The lid of our curing unit is a 2 mm sheet with a bar handle, and the bar alone leaves too little room for fingers. Design the piece between the two. The lid has an opening of 44 x 89 mm with 9.5 mm corners. The handle is centred over it, along its length: 108 x 9 mm in plan, with 10 mm legs and the bar's underside 15.5 mm above its feet. Two M4 x 12 screws, 99 mm apart, come up through the lid into the legs. Fingers need at least 24 mm under the bar. The opening must end up closed to UV light and nitrogen. Below the lid, the nearest pins stand 23 mm down. The handle may be pushed with 40 N. It is the first thing a customer touches. 40 a year.

Fingers need 24 mm and the bar gives 15.5, so the piece has to dip through the lid. I make it a flange with a closed dish, milled from both sides out of 6061; forty a year don't pay for a drawing tool.

The pocket is 40 x 85 x 11 mm, which makes 26.5 mm under the bar. Its 1.5 mm walls pass the lid's opening with 0.5 mm to spare all round, and the dish hangs 8.5 mm below the lid, well above the pins. A solid floor keeps light and gas in.

The 62 x 119 x 2 mm flange laps the opening by 9 and 15 mm. The handle's screws pass through it in 4.5 mm holes and clamp lid, flange and legs together, so the 40 N goes straight into the lid. A 6 mm floor radius, a 1.5 mm rim radius and a bevelled edge suit fingers and polishing before nickel plating.

CAD program (FreeCAD, mm):

```python
"""Handle plate."""

import FreeCAD as App
import Part
from FreeCAD import Vector

LID_T = 2
HANDLE_PITCH = 99
DISH_PLATE, DISH, DISH_WALL = (62, 119, 2), (40, 85, 11), 1.5
DISH_BEVEL, DISH_CORNER, DISH_FLOOR_ROUND, DISH_RIM_ROUND = 1.6, 8, 6, 1.5
CLEAR = {2: 2.4, 3: 3.4, 4: 4.5, 5: 5.5, 8: 9}
SIDES = (1, -1)
EPS = 1e-4


def slab(length, width, radius, z0, z1):
    box = Part.makeBox(length, width, z1 - z0, Vector(-length / 2, -width / 2, z0))
    corners = [e for e in box.Edges if e.BoundBox.ZLength > (z1 - z0) / 2]
    return box.makeFillet(radius, corners)


def drill(piece, screws, d, depth):
    """Holes for the screws, which run up from their heads to the given depth."""
    return piece.cut([Part.makeCylinder(d / 2, depth, screw) for screw in screws])


HANDLE_SCREWS = [Vector(0, y * HANDLE_PITCH / 2, -LID_T) for y in SIDES]

length, width, t = DISH_PLATE
plate = Part.makeBox(length, width, t, Vector(-length / 2, -width / 2, 0))
plate = plate.makeChamfer(DISH_BEVEL, [e for e in plate.Edges if e.CenterOfMass.z > t - EPS])
plate = plate.fuse(
    slab(DISH[0] + 2 * DISH_WALL, DISH[1] + 2 * DISH_WALL, DISH_CORNER + DISH_WALL, t - DISH[2] - DISH_WALL, 0)
).removeSplitter()

dish = slab(DISH[0], DISH[1], DISH_CORNER, t - DISH[2], t)
floor = [e for e in dish.Edges if e.CenterOfMass.z < t - DISH[2] + EPS]
plate = plate.cut(dish.makeFillet(DISH_FLOOR_ROUND, floor))

rim = [
    e
    for e in plate.Edges
    if e.CenterOfMass.z > t - EPS
    and abs(e.CenterOfMass.x) < DISH[0] / 2 + EPS
    and abs(e.CenterOfMass.y) < DISH[1] / 2 + EPS
]
plate = plate.makeFillet(DISH_RIM_ROUND, rim)
plate = drill(plate, HANDLE_SCREWS, CLEAR[4], LID_T + t)

result = plate
Part.show(result)
```
